A camera on a lifting arm has a 4 mm cable with moulded plugs. It rises in front of the robot's column, crosses the top, and runs down to a spring reel behind, which pulls with 2 N. The cable slides by up to 750 mm as the lift moves. We need a guide over the column's top, ten a year.

Origin: the cap's upper face at the column's front edge, x to the rear. The cap is 127 mm deep and 6 mm thick, with M3 threads at x = 44 and 79. The cable crosses 8 mm to one side of those threads. Behind, it goes down to the reel, 5 mm off the column and 20 mm further to the inside.

Bend radius: at least 20 mm. The cable mustn't touch the cap's edges or jump out, and at least 0.2 N must remain in front to carry its hanging part.

The guide is an 8 mm wide rib, 17 mm high, with ends rounded to a 25 mm radius. These ends overhang the cap by 6.7 mm in front and 3.7 mm behind, so the cable never meets its edges.

A groove 4.6 mm in diameter runs along the crest. At each end a small eye closes over it, leaning 50° outward where the cable arrives. The eyes are slit 3.2 mm wide: the 4 mm cable is pressed in sideways, since its plugs would not pass, and it doesn't slip out.

Over half a turn with a friction of 0.2, the reel's pull falls to 2 x e^(−0.2π) = 1.1 N, still well over 0.2.

Powder printing in PA12 makes groove and eyes in one piece without supports, and nylon slides well. A 3 mm foot beside the rib takes two countersunk M3 screws.

CAD program (CadQuery, mm):

```python
"""Cable saddle. The camera's cable slides over the cap in its groove, through two slit eyes. Of the reel's 2 N, 1 N is left in front, where 0.2 N of cable hangs.

The origin here lies on the cap's upper face, 99 behind the column's front edge and midway across the column; x runs to the rear."""

import math

import cadquery as cq

SADDLE_X, SADDLE_Y, SADDLE_R, SADDLE_RISE, SADDLE_SCREWS = (-82, 8), -38, 25, 17, [(-55, -30), (-20, -30)]  # under the camera's cable on the cap
CLEARANCE = {2: 2.4, 2.5: 2.9, 3: 3.4, 4: 4.5, 5: 5.5, 6: 6.6, 8: 9}

z, groove, (first, y), (last, _) = SADDLE_RISE - SADDLE_R, 4.6, *SADDLE_SCREWS
front, rear = SADDLE_X

saddle = (
    cq.Workplane("XZ", origin=(0, SADDLE_Y, 0))
    .center((front + rear) / 2, z)
    .slot2D(rear - front + 2 * SADDLE_R, 2 * SADDLE_R)
    .extrude(4, both=True)
    .cut(cq.Workplane("XY", origin=(0, 0, -50)).box(300, 300, 50, centered=(True, True, False)))
)

flange = (
    cq.Workplane("XY", origin=(first - 7, SADDLE_Y, 0))
    .box(last - first + 14, y + 5 - SADDLE_Y, 3, centered=False)
    .edges("|Z")
    .fillet(2)
)
saddle = saddle.union(flange)

eye = (
    cq.Workplane("YZ")
    .circle(3.7)
    .extrude(2, both=True)
    .cut(cq.Workplane("XY", origin=(0, 0, 0.5)).box(6, 3.2, 5, centered=(True, True, False)))
)
for x, lean in zip(SADDLE_X, (-50, 50)):
    place = cq.Location((x, SADDLE_Y, z), (0, 1, 0), lean) * cq.Location((0, 0, SADDLE_R))
    saddle = saddle.union(cq.Workplane(obj=eye.val().moved(place)))

mid = SADDLE_R * math.sqrt(0.5)
way = (
    cq.Workplane("XZ", origin=(0, SADDLE_Y, 0))
    .moveTo(front - SADDLE_R, z)
    .threePointArc((front - mid, z + mid), (front, SADDLE_RISE))
    .lineTo(rear, SADDLE_RISE)
    .threePointArc((rear + mid, z + mid), (rear + SADDLE_R, z))
)
cable = cq.Workplane("XY", origin=(front - SADDLE_R, SADDLE_Y, z)).circle(groove / 2).sweep(way)
saddle = saddle.cut(cable)

result = (
    saddle.copyWorkplane(cq.Workplane("XY", origin=(0, 0, 3)))
    .pushPoints(SADDLE_SCREWS)
    .cskHole(CLEARANCE[3], 2.24 * 3, 90)
)
```
